The base plate is the lower end of a pipette's drive frame: it centres the air cylinder and passes the 50 N of tip seating to the housing. From its underside and the cylinder's axis, it meets the cylinder's 12.95 mm spigot, 1.5 mm high, with M2.5 screws at (0, ±10.5); a seal spring, 9.5 mm across, that bears up at height 2 with 26 N; a 4 mm piston on the axis; sliding 4 mm rods at x ±10.5, with return springs 6 mm across standing round them on top; fixed 5 mm guide rods at x ±17 that end at height 3, each held by an M2.5 screw from below; a bottom cover's M2.5 screws at (12, -9) and (-12, 9); and the housing, 14 mm behind the axis, with M2.5 screws at x ±18, height 3, and a ledge at height 6. The housing leaves 44.5 mm of width and 15.5 mm ahead of the axis; 3,000 a year.

The cylinder must stand midway between the guide rods and parallel to them, so their seats are cut in a single piece of 6061 aluminium, which also takes threads directly. It is milled, 43 x 29 x 6 mm, from both sides.

From below comes the 13 mm register, 2 mm deep: 0.05 mm of play centres the spigot, and the floor carries the seal spring. From above come the 5 mm rod seats, 3 mm deep, with screw holes beneath. The piston passes a 5.5 mm hole, and the sliding rods 4.5 mm holes that leave a land for their springs.

Four M2.5 threads run through the plate. Two more go 7.5 mm into the rear edge and stop 4 mm short of the rod seats.

The ledge lies about 13 mm from the axis, so seating bends the plate with 650 N mm. At least 18.5 x 4 mm remains across the row of holes, which gives 13 MPa.

The part in FreeCAD (millimetres):

```python
"""Base plate."""

import FreeCAD as App
import Part
from FreeCAD import Vector

POSTS = [(12, -9), (-12, 9)]
M25 = 2.5
CLEAR_M25 = 2.7
REGISTER_D = 13
REGISTER_H = 2
STEM_SCREWS = [(0, -10.5), (0, 10.5)]
PLATE_W, PLATE_FRONT, PLATE_BACK, PLATE_T, PLATE_R, PLATE_TAP = 43, -15, 14, 6, 1.5, 7.5
FRAME_X = 18
GUIDE_D = 5
GUIDE_X = 17
GUIDE_SEAT = 3
LINK_X = 10.5
LINK_PASS = 4.5
PISTON_PASS = 5.5


def pair(x):
    return [(-x, 0), (x, 0)]


def through_hole(d, x, y):
    return Part.makeCylinder(d / 2, PLATE_T + 2, Vector(x, y, -1))


def counterbore(d, seat_d, seat_depth):
    """A stepped hole through the plate, down from the origin."""
    down = Vector(0, 0, -1)
    hole = Part.makeCylinder(d / 2, PLATE_T + 1, Vector(0, 0, 0), down)
    seat = Part.makeCylinder(seat_d / 2, seat_depth, Vector(0, 0, 0), down)
    return hole.fuse(seat)


def frame_plate(inner):
    """The blank with the guide rods' seats and the rear edge's threads; inner: the placement of the face that has the seats."""
    plate = Part.makeBox(PLATE_W, PLATE_BACK - PLATE_FRONT, PLATE_T, Vector(-PLATE_W / 2, PLATE_FRONT, 0))
    corners = [e for e in plate.Edges if e.BoundBox.ZLength > PLATE_T / 2]
    plate = plate.makeFillet(PLATE_R, corners)
    cuts = []
    for x, y in pair(GUIDE_X):
        guide = counterbore(CLEAR_M25, GUIDE_D, GUIDE_SEAT).translated(Vector(x, y, 0))
        cuts.append(guide.transformed(inner.toMatrix()))
    for x in (-FRAME_X, FRAME_X):
        cuts.append(Part.makeCylinder(M25 / 2, PLATE_TAP, Vector(x, PLATE_BACK, PLATE_T / 2), Vector(0, -1, 0)))
    return plate.cut(cuts)


plate = frame_plate(App.Placement(Vector(0, 0, PLATE_T), App.Rotation()))
underside = App.Placement(Vector(0, 0, 0), App.Rotation(Vector(1, 0, 0), 180))
cuts = [counterbore(PISTON_PASS, REGISTER_D, REGISTER_H).transformed(underside.toMatrix())]
cuts += [through_hole(LINK_PASS, x, y) for x, y in pair(LINK_X)]
cuts += [through_hole(M25, x, y) for x, y in STEM_SCREWS + POSTS]

result = plate.cut(cuts)
Part.show(result)
```
